A vertical ball screw is held axially at its foot, 430 mm further down. This part steadies its upper end, which spins at up to 3,000 rpm.

Datum: the screw's axis and the underside of the frame's top plate.
- The bearing is a 6900, 10 x 22 x 6, fixed on the screw's end. Its lower face is 16 mm below the plate.
- Steel screw and aluminium frame grow differently, by about 0.1 mm for 20 K. The bearing must be free to follow.
- The top plate has holes for two M5 screws from above, at 22 mm on each side. They stand out 9 mm.
- A drum passes 17 mm in front of the axis; uprights stand 52 mm to each side.
- The load is radial only, and light.
- Quantity: 100 a year.

The block has to hold the bearing sideways and leave it free along the axis. Its 22 mm seat, bored from below, is 7 mm deep for a 6 mm bearing. That leaves 1 mm above the outer ring, ten times the expected growth. Above it an 18 mm hole goes right through. The screw holds the bearing along the axis, not the block.

It is milled from aluminium plate, 60 x 30 x 16 mm, with the seat bored on the mill. The height brings the lower face level with the bearing's. The depth of 30 mm leaves 2 mm to the drum and 4 mm of wall beside the bearing.

Two M5 threads go through the full height. The screws come from above, so the block can be fitted to the top plate on the bench. They are only snug at first: in the plate's 5.5 mm holes the block can shift 0.25 mm each way. With the plate on the frame, the nut is run to the top, so that the seat finds the screw's axis, and then they are tightened.

CAD program (FreeCAD, mm):

```python
"""Bearing block. Hangs under the top plate; the ball screw's upper bearing floats in it.
The origin is on the screw's axis, in the block's lower face, 16 mm under the plate; z points up."""

import FreeCAD as App
import Part
from FreeCAD import Vector


def grid(dx, dy, x=0.0, y=0.0):
    """The corners of a rectangle; two points if one side is 0."""
    return list(dict.fromkeys((x + i * dx / 2, y + j * dy / 2) for i in (-1, 1) for j in (-1, 1)))


LEAD_IN = 0.5
TOP_BEARING = (10, 22, 6)
TOP_BLOCK, TOP_BLOCK_SCREWS = (60, 30, 16), grid(44, 0)


def drill(shape, points, d, depth):
    for x, y in points:
        shape = shape.cut(Part.makeCylinder(d / 2, depth, Vector(x, y, 0)))
    return shape


def seat(shape, points, d, depth):
    """A bore with its lead-in."""
    shape = drill(shape, points, d, depth)
    for x, y in points:
        shape = shape.cut(Part.makeCone(d / 2 + LEAD_IN, d / 2, LEAD_IN, Vector(x, y, 0)))
    return shape


part = Part.makeBox(*TOP_BLOCK, Vector(-TOP_BLOCK[0] / 2, -TOP_BLOCK[1] / 2, 0))
part = seat(part, [(0, 0)], TOP_BEARING[1], TOP_BEARING[2] + 1)
part = drill(part, [(0, 0)], 18, TOP_BLOCK[2])
part = drill(part, TOP_BLOCK_SCREWS, 5, TOP_BLOCK[2])

result = part.removeSplitter()
Part.show(result)
```
